- A link that ends the swing of a cabinet door at 100°, so that the door can't strike what stands beside it.
- Datum: the hinge line, x along the shut door, y into the cabinet.
- One pin on the door, at (110, 19) when shut. One pin on the frame, at (190, 19).
- Both are shoulder screws: 6 mm diameter, 4 mm between seat and head, head 12 mm.
- The link may reach 300 mm from the door's pin, past the frame's pin, when the door is shut.
- Worst load: someone shoves the open door with 100 N, 842 mm from the hinge.
- Moved by hand, indoors, near food; no grease.
- 480 a year.

The two pins are 80 mm apart with the door shut and 230.9 mm apart at 100°. A flat bar with a round eye and a long slot follows that, and the slot's end is the stop. A folding link would need a third joint.

With the door open, the bar pulls 92 mm from the hinge line, so the shove becomes 100 x 842 / 92 = 915 N. The bar is 18 wide and 3 thick. Beside the 6.3 mm slot that leaves 2 x 5.85 x 3 = 35 mm², or 26 MPa. Stainless 304 carries this easily, and needs no coating that the pin would rub off. The 3 mm sheet also leaves 1 mm of play under the screw's head.

In the first 4° of swing the pins come slightly closer, to 79.3 mm. The slot therefore starts at 75. Laser cutting gives eye, slot and outline in one go.

The model, in build123d:

```python
"""Door stay. The origin is the middle of the eye, where the door's pin sits, not the hinge line; +x runs along the bar to the slot."""

from types import SimpleNamespace as Sizes
from build123d import *

DOOR_SWING, STAY, STAY_PIN = 100, Sizes(door=110, rail=190, inward=19, w=18, t=3, lug=6, block=10), Sizes(d=6, shoulder=4, m=5, thread=6)
STAY_OPEN = (Vector(STAY.door, STAY.inward).rotate(Axis.Z, -DOOR_SWING) - Vector(STAY.rail, STAY.inward)).length

shut, play = STAY.rail - STAY.door, 0.15
with BuildPart() as part:
    with BuildSketch():
        with Locations((STAY_OPEN / 2, 0)):
            SlotCenterToCenter(STAY_OPEN, STAY.w)
        Circle(STAY_PIN.d / 2 + play, mode=Mode.SUBTRACT)
        with Locations(((shut - 5 + STAY_OPEN - play) / 2, 0)):
            SlotCenterToCenter(STAY_OPEN - play - shut + 5, STAY_PIN.d + 2 * play, mode=Mode.SUBTRACT)
    extrude(amount=STAY.t)

result = part.part
```
